- Left half of a toy dinosaur's head; a right half closes on the middle plane. 100,000 a year.
- Datum N: neck axis at the torso's top face. Positions are (rearward, up) in mm.
- Neck: axis leans 30° forward. Spigot 18 across; flange 23 across, underside 3.75 above the face; 2 mm rubber ring beneath it. Front and rear lugs, 4 wide, reach 13 out. Head turns 15° each way, held by friction.
- Jaw: 5.2 pegs, 14.3 to 17.3 from the middle plane, at (-0.5, 17) and 8.8 below; swing 15°, stopped.
- Jaw spring: 6.4 across, top at (-20.5, 38.6).
- 3 mm eye lamp: (-23.5, 51.5).
- Mask pegs, 2.4: (-33.5, 46.5), (-4, 45.6). The mask's boss, 15.5 across, covers the jaw's pivot, 22.2 to 24.6 from the middle plane.
- Held between the halves: crest lugs at (-44.5, 52), (-17.5, 53.6); palate, underside at 34.6.
- Load: 25 N sideways or down at the snout, (-78, 33); 850 mm fall.

The head has to close round a flanged neck and trap crest and palate, so it splits on the middle plane. I mould it in ABS with 1.6 mm walls. Three bosses take 2.6 x 8 mm screws from the right half.

A deck 2 mm thick runs under the neck's flange. It leaves 1.75 mm for the 2 mm ring, and that squeeze gives the friction which holds the head. Notches in the deck meet the neck's lugs at 15° each way.

The open mouth cuts away most of the section between snout and neck. Behind it a 1.5 mm rib rises from the deck, and a stay leads it on into the brain case, so the snout's load has a path past the opening.

The jaw's pivot peg runs in a 5.45 mm bore in a pad about 2 mm thick that ends 0.25 mm from the peg's root, which keeps its bending small. A curved slot below stops the jaw at both ends.

CAD program (CadQuery, mm):

```python
"""Skull left. x runs rearward, z up, and the left side lies at -y; the brief's datum N is at x = -62.5, z = 112."""

import math
import cadquery as cq

WALL = 1.6
BIG = 2.6  # diameter of the closing screws
SPIGOT = 0.8  # a boss reaches this far past a seam
PEG_HOLE = 2.5
STOP_PLAY = 0.25  # beside a stop in its slot
NECK, NECK_LEAN, NECK_SWING = (-62.5, 112), 30, 15
JAW_PIVOT, JAW_SWING = (-63, 129), 15
NECK_D = 18
NECK_LUG_W = 4
NECK_LUG_R = 13
NECK_DECK = 2
NECK_GAP = 0.02  # the ring presses the skull onto the torso, and so keeps its squeeze
SKULL = [(-139.5, 137, 1), (-137.5, 151), (-133.5, 160), (-125, 166.5, 3), (-100, 169), (-73, 170), (-58, 164), (-54, 150), (-58, 137, 2), (-90, 132, 1)]
SKULL_FACE = [(-134, 139), (-134, 151), (-131.5, 159), (-124, 165), (-100, 166.5), (-78, 166.5), (-67, 161), (-63, 151), (-64, 141), (-90, 134)]
SKULL_SIDE = (10.4, -120, 146, 0.18, -0.24)
SKULL_BEVEL = [4.5, 3.5, 2.5, 1.5, 2, 4, 6, 7, 7, 2]
LIP = [(-140.5, 140, 0.5), (-139.5, 148), (-135.5, 152, 1), (-120, 147.5), (-108, 149), (-94, 151, 1), (-92, 136, 1), (-120, 135)]
LIP_FACE = [(-136, 141), (-136, 147), (-134, 149), (-120, 145), (-108, 147), (-96, 148.5), (-94, 138), (-120, 137)]
LIP_SIDE, LIP_BEVEL = (12.4, -120, 144, 0.2, 0), [4.5, 4.5, 4, 2.5, 2.5, 2.5, 2, 2]
CHEEK = [(-106, 145, 0.6), (-100, 152), (-95, 155.5, 1.5), (-88, 152, 1), (-69, 152, 1), (-65, 141, 1), (-69, 129, 1), (-86, 128, 1), (-101, 136)]
CHEEK_FACE = [(-98, 144), (-96, 148), (-93, 150), (-88, 148), (-73, 149), (-70, 141), (-72, 132), (-85, 131), (-95, 138)]
CHEEK_SIDE, CHEEK_BEVEL = (22.8, -85, 143, 0.12, 0), [7, 7, 6, 4, 3, 3, 3, 3, 5]
NAPE = [(-47.5, 118.5, -75, 102.5, 16, 2), (-49.5, 126, -79, 109, 16.3, 2.1), (-48, 136, -82, 117, 16.8, 2.3), (-49, 147, -83, 125, 16.5, 2.4), (-54, 154, -84, 132, 14.5, 2.3), (-66, 157, -85, 139, 10, 2.2)]
NAPE_SPIKES = [[(-51, 150, 0.3), (-43.5, 144, 0.8), (-49.5, 141, 0.3)], [(-49.5, 137, 0.3), (-43.5, 127, 0.8), (-50.5, 126.5, 0.3)]]
SPIKE_W = 1.5
MOUTH = [(-150, 145, 1), (-135, 145), (-126, 143.5), (-119, 140.5, 1), (-112, 143.5), (-104, 144.5), (-95, 142), (-84, 133.5, 0.5), (-70.5, 133.5, 0.5), (-70.5, 119.5, 3), (-92, 108, 1), (-150, 108, 1)]
CHEEK_RIB = [(-76, 143.5), (-62.5, 139.3), (-62.1, 140.5), (-75.6, 144.7)]
NAPE_RIB, NAPE_RIB_FROM, NAPE_RIB_TO = [(-71.1, 109), (-69.6, 109), (-67.5, 137), (-69, 137)], 12, 16
CHEEK_STAY = [(-70.7, 135.4), (-69, 134.2), (-67, 141), (-68.8, 157), (-70.4, 157), (-68.7, 141.5)]
SKULL_SCREWS = [(-117, 157, 6.2), (-54, 146, 7.5), (-53.5, 127.5, 7)]  # on the right side, clear of the mask
JAW_PEG_D, JAW_STOP_R, JAW_STOP_AT = 5.2, 8.8, 267  # pivot and stop are alike
JAW_INSIDE, JAW_PAD_D = 17.3, 8.8  # pads on the skull bear the pegs close to their roots
JAW_BOSS_D = 15.5
MASK_PEGS = [(-96, 158.5), (-66.5, 157.6)]
EYE = (-86, 163.5)
LAMP_SOCKET = 3.1
CREST_LUGS = [(-107, 164.1), (-80, 165.6)]  # cross pins under the skull's roof
PALATE_Z = 146.6
PALATE_T = 1.4
UPPER_GUM = [(-137.3, 2.6), (-132, 6), (-120, 8.2), (-105, 10.9), (-87, 14.1)]
PALATE_TABS = [(-130, -125), (-116, -109)]
TAB_PLAY = 0.1
MOUTH_FLOOR = (-120, 108)
MOUTH_TILT = 12
LINER_V = 7
SPRING_U = 45
SPRING_D = 6.4
SPRING_L = 27
SIDE = cq.Location(cq.Plane.named("XZ"))  # the side view: outlines in x and z, heights toward the toy's left
PLAN = cq.Location(cq.Plane.named("XY"))


def slope(degrees):
    return math.tan(math.radians(degrees))


def polar(radius, degrees, centre=(0, 0)):
    return centre[0] + radius * math.cos(math.radians(degrees)), centre[1] + radius * math.sin(math.radians(degrees))


def rect(x0, x1, y0, y1):
    return [(x0, y0), (x1, y0), (x1, y1), (x0, y1)]


def both_sides(half):
    """An outline that is symmetric about y = 0, from its one half."""
    return [*half, *((p[0], -p[1], *p[2:]) for p in reversed(half) if p[1])]


def inset(outline, by):
    """The outline with every side moved inward."""
    points = [cq.Vector(p[0], p[1], 0) for p in outline]
    hand = math.copysign(1, sum(a.cross(b).z for a, b in zip(points, points[1:] + points[:1])))
    normals = [cq.Vector(0, 0, hand).cross(b - a).normalized() for a, b in zip(points, points[1:] + points[:1])]
    moved = [p + (m + n) * (by / max(1 + m.dot(n), 0.3)) for p, m, n in zip(points, normals[-1:] + normals, normals)]
    return [(q.x, q.y, *p[2:]) for q, p in zip(moved, outline)]


def stretches(points, outline):
    """The poles of a closed line that curves round each point. Where the outline gives a third figure, it runs straight and turns a corner of about that radius."""
    runs = []
    for p, q, a, b in zip(points, points[1:] + points[:1], outline, outline[1:] + outline[:1]):
        start = min(a[2] / math.dist(a[:2], b[:2]), 0.4) if len(a) > 2 else None
        end = 1 - min(b[2] / math.dist(a[:2], b[:2]), 0.4) if len(b) > 2 else None
        runs.append((p + (q - p) * (start or end or 0.5), p + (q - p) * (end or start or 0.5), start and end))
    poles = []
    for before, p, (start, end, straight) in zip(runs[-1:] + runs, points, runs):
        poles += [(before[1], p, start), *([(start, end)] if straight else [])]
    return poles


def loop(points, outline):
    return cq.Wire.assembleEdges([cq.Edge.makeBezier(list(poles)) if len(poles) > 2 else cq.Edge.makeLine(*poles) for poles in stretches(points, outline)])


def height(top, p):
    """top is a height, or a sloping plane: (height at u and v, u, v, rise along u, rise along v)."""
    return top[0] + top[3] * (p[0] - top[1]) + top[4] * (p[1] - top[2]) if isinstance(top, tuple) else top


def pad(foot, top, crown=None, edge=None, wall=0, base=-2, draft=1.5):
    """A sculpted boss: it rises from its foot to a flat crown.
    The last `edge` of its height is a bevel. With `wall` it is the room inside; a negative wall grows it."""
    def ring(outline, below, more=0):
        heights = [height(top, p) - d for p, d in zip(outline, below)]
        return [cq.Vector(p[0], p[1], height(top, p) - d) for p, d in zip(inset(outline, more + slope(draft) * (max(heights) - max(base, 0))), below)]

    count = len(foot)
    depth = edge or [0] * count
    rings = [[cq.Vector(p[0], p[1], base) for p in inset(foot, wall + slope(draft) * min(base, 0))]]
    rings.append(ring(foot, [d + wall * (0.4 if d else 1) for d in depth], wall))
    if edge:
        rings.append(ring(crown, [wall] * count, wall * 0.4))
    return cq.Solid.makeLoft([loop(r, foot).moved(SIDE) for r in rings], True)


def bow(poles, steps=6):
    """A smooth curve from the first pole to the last that touches the middle of each side between the others."""
    joints = [poles[0], *((a + b) * 0.5 for a, b in zip(poles[1:-2], poles[2:-1])), poles[-1]]
    points = []
    for a, p, b in zip(joints, poles[1:-1], joints[1:]):
        for t in [k / steps for k in range(steps)]:
            points.append(a * (1 - t) ** 2 + p * (2 * t * (1 - t)) + b * t**2)
    points.append(poles[-1])
    return cq.Edge.makeSpline(points, parameters=[k / steps for k in range(len(points))])


def hull(rows, wall=0, past=2.0, draft=2, count=24):
    """The left half of a trunk, reaching `past` the seam. A row is (back x, z, belly x, z, half width, fullness).
    With `wall` it is the room inside."""
    def between(t):
        k = max(min(int(t), len(rows) - 2), 0)
        t -= k
        beyond = lambda a, b: [2 * u - v for u, v in zip(a, b)]
        four = (rows[k - 1] if k else beyond(rows[0], rows[1]), rows[k], rows[k + 1], rows[k + 2] if k + 2 < len(rows) else beyond(rows[-1], rows[-2]))
        return [b + t * (c - a + t * (2 * a - 5 * b + 4 * c - d + t * (3 * (b - c) + d - a))) / 2 for a, b, c, d in zip(*four)]

    def section(ax, az, bx, bz, width, fullness):
        back, belly = cq.Vector(ax, az, 0), cq.Vector(bx, bz, 0)
        way, half, first = (back - belly).normalized(), (back - belly).Length / 2 - wall, math.cos(math.pi / 16)
        turns = [(k + 0.5) * math.pi / 8 for k in range(8)]
        arch = [(math.copysign((abs(math.cos(t)) / first) ** (2 / fullness), math.cos(t)), (width - wall) * (math.sin(t) / first) ** (2 / fullness)) for t in turns]
        poles = [(back + belly) * 0.5 + way * (s * (half - slope(draft) * y)) + cq.Vector(0, 0, y) for s, y in [(1, -past), *arch, (-1, -past)]]
        return cq.Wire.assembleEdges([bow(poles), cq.Edge.makeLine(poles[-1], poles[0])]).moved(SIDE)

    return cq.Solid.makeLoft([section(*between((len(rows) - 1) * k / (count - 1))) for k in range(count)])


def prism(outline, h0, h1, draft=0.7, at=SIDE):
    """A straight-sided block that narrows from h0 to h1."""
    ends = ((outline, h0), (inset(outline, slope(draft) * abs(h1 - h0)), h1))
    return cq.Solid.makeLoft([cq.Wire.makePolygon([cq.Vector(p[0], p[1], h) for p in points], close=True).moved(at) for points, h in ends], True)


def turned(profile, centre=(0, 0), at=PLAN):
    """A round body from its profile of (radius, height)."""
    face = cq.Face.makeFromWires(cq.Wire.makePolygon([cq.Vector(r, 0, h) for r, h in profile], close=True))
    body = cq.Solid.revolve(face, 360, cq.Vector(0, 0, 0), cq.Vector(0, 0, 1))
    return body.moved(at * cq.Location(cq.Vector(centre[0], centre[1], 0)))


def post(centre, d, h0, h1, draft=0.7, at=SIDE, tip=0):
    """A boss or core pin of diameter d at h0 that narrows toward h1; `tip` chamfers that end."""
    r, way = d / 2 - slope(draft) * abs(h1 - h0), math.copysign(1, h1 - h0)
    return turned([(0, h0), (d / 2, h0), *([(r, h1 - way * tip), (r - tip, h1)] if tip else [(r, h1)]), (0, h1)], centre, at)


def united(*solids):
    whole = solids[0]
    for solid in solids[1:]:
        whole = whole.fuse(solid)
    return whole


def right_side():
    return cq.Solid.makeBox(450, 100, 300, cq.Vector(-200, 0, -50))


def pillar(centre, screw, h0, h1):
    """A boss for a thread-forming screw, with its mouth at h0."""
    return post(centre, 2 * screw - 0.1, h0, h1, -1.2)


def pilot(centre, screw, h0, h1):
    """The cored hole of such a boss, with a lead-in."""
    way, r = math.copysign(1, h1 - h0), 0.41 * screw
    return turned([(0, h0 - way), (r + 0.3, h0 - way), (r + 0.3, h0), (r, h0 + 0.4 * way), (r - slope(1.1) * abs(h1 - h0), h1), (0, h1)], centre, SIDE)


def on_neck(u, w):
    """From across and along the neck's axis to x and z."""
    return polar(w, 90 + NECK_LEAN, polar(u, NECK_LEAN, NECK))


def on_jaw(u, v):
    """From along and above the floor of the mouth to x and z."""
    return polar(v, 90 + MOUTH_TILT, polar(u, MOUTH_TILT, MOUTH_FLOOR))


def leaning(origin, degrees):
    x, z = polar(1, degrees)
    return cq.Location(cq.Plane(origin=(origin[0], 0, origin[1]), xDir=(x, 0, z), normal=(-z, 0, x)))


def arc_slot(centre, radius, start, end, width, h0, h1):
    """A curved bar with round ends."""
    rim = lambda r, a: polar(r, a, centre)
    nose = lambda a, way: polar(width / 2, a + 90 * way, polar(radius, a, centre))
    inner, outer, middle = radius - width / 2, radius + width / 2, (start + end) / 2
    return (
        cq.Workplane("XZ", origin=(0, -h0, 0))
        .moveTo(*rim(outer, start))
        .threePointArc(rim(outer, middle), rim(outer, end))
        .threePointArc(nose(end, 1), rim(inner, end))
        .threePointArc(rim(inner, middle), rim(inner, start))
        .threePointArc(nose(start, -1), rim(outer, start))
        .close()
        .extrude(h1 - h0)
        .val()
    )


def stop_slot(centre, radius, start, end, width, h0, h1):
    """Clear of a stop's sides, and against it at both ends."""
    back = math.degrees((STOP_PLAY - 0.03) / radius)
    return arc_slot(centre, radius, start + back, end - back, width + 2 * STOP_PLAY, h0, h1)


NECK_PLANE = leaning(NECK, NECK_LEAN)
MOUTH_PLANE = leaning(MOUTH_FLOOR, MOUTH_TILT)


def skull_bodies(wall=0):
    """Brain case, cheek and nape."""
    return [pad(SKULL, SKULL_SIDE, SKULL_FACE, SKULL_BEVEL, wall, base=-2 - wall / 2), pad(CHEEK, CHEEK_SIDE, CHEEK_FACE, CHEEK_BEVEL, wall, base=-2.3 - wall / 2),
            hull(NAPE, wall, past=2.6 + wall / 2, count=14)]


def below_neck(w, draft=0.6):
    """All that lies below the height w on the neck's axis."""
    return prism([on_neck(*p) for p in rect(-22, 22, -12, w - slope(draft) * -5)], -5, 25, draft)


def edge_tabs(gum, spans, v0, v1, more, at):
    """Tabs that stand out from a row of teeth; with `more`, their pockets."""
    width = lambda u: next(a[1] + (b[1] - a[1]) * (u - a[0]) / (b[0] - a[0]) for a, b in zip(gum, gum[1:]) if a[0] <= u <= b[0]) + 1.1 + more
    return [prism(both_sides([(a - more, width(a)), (b + more, width(b))]), v0 - more, v1 + more, 0, at) for a, b in spans]


def palate_seat():
    top = PALATE_Z + PALATE_T
    return united(prism(inset(both_sides(UPPER_GUM[:3]), -TAB_PLAY), top + TAB_PLAY, 138, 0, PLAN), *edge_tabs(UPPER_GUM, PALATE_TABS, PALATE_Z, top, TAB_PLAY, PLAN))


def jaw_boss_room():
    return post(JAW_PIVOT, JAW_BOSS_D + 1.2, JAW_INSIDE - 0.2, 30, -1.2)


def jaw_pad():
    """Round the jaw's bearing and its stop slot."""
    (x, z), r = JAW_PIVOT, JAW_PAD_D / 2
    front, low = polar(JAW_STOP_R, JAW_STOP_AT - JAW_SWING, JAW_PIVOT)
    return pad([(x - r, z + r), (front - r, low + 2), (front - r, low - r), (x + r - 0.6, low - r - 0.5), (x + r - 0.4, low + 4), (x + r + 0.4, z + r)], JAW_INSIDE - 0.25, base=11, draft=1)


def crest_slots():
    return [prism(rect(x - 1.7, x + 1.7, z, z + 8), -1, 1.35, 0) for x, z in CREST_LUGS]


EYE_LAMP_Y = height(SKULL_SIDE, EYE) - 5.6

brain, cheek, nape = skull_bodies()
spring_seat = LINER_V + SPRING_L
skull = united(brain, pad(LIP, LIP_SIDE, LIP_FACE, LIP_BEVEL, base=-1.7), cheek, nape).clean()
skull = skull.fuse(*[pad(spike, SPIKE_W, base=-1, draft=4) for spike in NAPE_SPIKES]).clean()
skull = skull.fuse(jaw_pad()).clean()
inside = [*(pillar(p[:2], BIG, -4, 35) for p in SKULL_SCREWS), below_neck(NECK_DECK, -0.6), post(EYE, 5.6, EYE_LAMP_Y + 1, 20, -3),
          prism([on_jaw(*p) for p in rect(SPRING_U - 4.4, SPRING_U + 4.4, spring_seat - 1.2, spring_seat + 1)], -4, 25, -0.7), prism(CHEEK_RIB, 13, 25, -1.2),
          prism(NAPE_RIB, NAPE_RIB_FROM, NAPE_RIB_TO, -1.2), prism(CHEEK_STAY, NAPE_RIB_FROM, 25, -1.2)]
skull = skull.cut(united(*skull_bodies(WALL)).cut(*inside)).clean()
skull = skull.cut(post((SPRING_U, 0), SPRING_D + 0.3, spring_seat, spring_seat - 3, -5, MOUTH_PLANE)).clean()
skull = skull.cut(pad(MOUTH, 40, base=-5, draft=0.6), below_neck(NECK_GAP, -0.6)).clean()
skull = skull.cut(right_side()).clean()

# Bore for the neck, with the notches that its lugs stop in
notch = NECK_LUG_W / 2 / math.cos(math.radians(NECK_SWING))
flank = lambda u: (u, notch + abs(u) * slope(NECK_SWING))
skull = skull.cut(
    post((0, 0), NECK_D + 0.3, -1, NECK_DECK + 0.4, 0, NECK_PLANE),
    prism(both_sides([flank(u) for u in (-NECK_LUG_R - 0.4, 0, NECK_LUG_R + 0.4)]), -1, NECK_DECK + 0.4, 0, NECK_PLANE),
).clean()

# The jaw's bearing and stop slot, and room for the mask's boss
skull = skull.cut(
    post(JAW_PIVOT, JAW_PEG_D + 0.25, 13, 20, 0),
    stop_slot(JAW_PIVOT, JAW_STOP_R, JAW_STOP_AT - JAW_SWING, JAW_STOP_AT, JAW_PEG_D, 12.5, 20),
    jaw_boss_room(),
).clean()
skull = skull.cut(post(EYE, LAMP_SOCKET, 4, 20, 0), *(post(p, PEG_HOLE, 8, 25, 0) for p in MASK_PEGS)).clean()
skull = skull.cut(*crest_slots()).clean()
skull = skull.cut(palate_seat()).clean()

# The bosses' spigots and their cored holes; a place is (x, z, depth of the hole)
skull = skull.fuse(*[post(p[:2], 2 * BIG - 0.02, 0.5, -SPIGOT, 1, tip=0.25) for p in SKULL_SCREWS]).clean()
skull = skull.cut(*[pilot(p[:2], BIG, -SPIGOT, p[2]) for p in SKULL_SCREWS]).clean()

result = cq.Workplane(obj=skull)
```
